A pair of steering gears runs in the open on the nose deck of a street sweeper, and cables, stones and fingers must stay out. The guard round them consists of two identical pieces, the second turned by half a turn, so 400 pieces are needed a year.

Take the large gear's axis as the datum. That gear is 164 mm in diameter. The pinion, 44 mm in diameter, has its axis 100 mm to the right. Four pillars of 20 mm stand 45 mm before and behind the datum, and 92 mm to either side. They carry a plate whose underside is 64 mm above the deck. The plate must seat on the pillars alone. It reaches 90 mm fore and aft, 113 mm left and 140 mm right. The only loads are knocks.

Two L-shaped walls of 2 mm S235 close a rectangle, so one laser-cut blank with one bend serves for both. Each piece has a leg of about 176 mm and one of 250 mm, and the end of each butts against the other piece at the open corners.

The box is centred 13 mm to the right of the large gear, since the pinion lies on that side. Inside, the large gear keeps 5 mm fore and aft, the pinion has 14 mm beyond its teeth, and the nearest pillars have 8 mm. The outside stays under the edges of the plate, which acts as the lid.

The walls are 63 mm high. The 1 mm left under the plate makes sure that it rests on its pillars and not on a welded sheet edge. The guard is welded to the deck and coated with it.

The model, in CadQuery:

```python
"""Gear guard, one of two equal pieces. The origin is the middle of the box on the deck, 13 mm to the right of the large gear's axis; x points aft, y to the right."""

import cadquery as cq

BEAM = (40, 60, 3)
RAIL_Z = 370
NOSE_DECK_T = 8
RAIL_TOP = RAIL_Z + BEAM[1] / 2
NOSE_DECK_TOP = RAIL_TOP + NOSE_DECK_T
MOUNT_Z = 472


WALL_T = 2


def half_box(x, y, height):
    """Two walls of a box; the same piece, turned round, closes it."""
    half = WALL_T / 2
    inner = 3
    outer = inner + WALL_T
    return (
        cq.Workplane("XY")
        .moveTo(-x + half, -y - half)
        .lineTo(x + half - outer, -y - half)
        .tangentArcPoint((outer, outer))
        .lineTo(x + half, y + half)
        .lineTo(x - half, y + half)
        .lineTo(x - half, -y + half + inner)
        .tangentArcPoint((-inner, -inner))
        .lineTo(-x + half, -y + half)
        .close()
        .extrude(height)
    )


GEAR_BOX = (88, 124)

result = half_box(*GEAR_BOX, MOUNT_Z - 1 - NOSE_DECK_TOP)
```
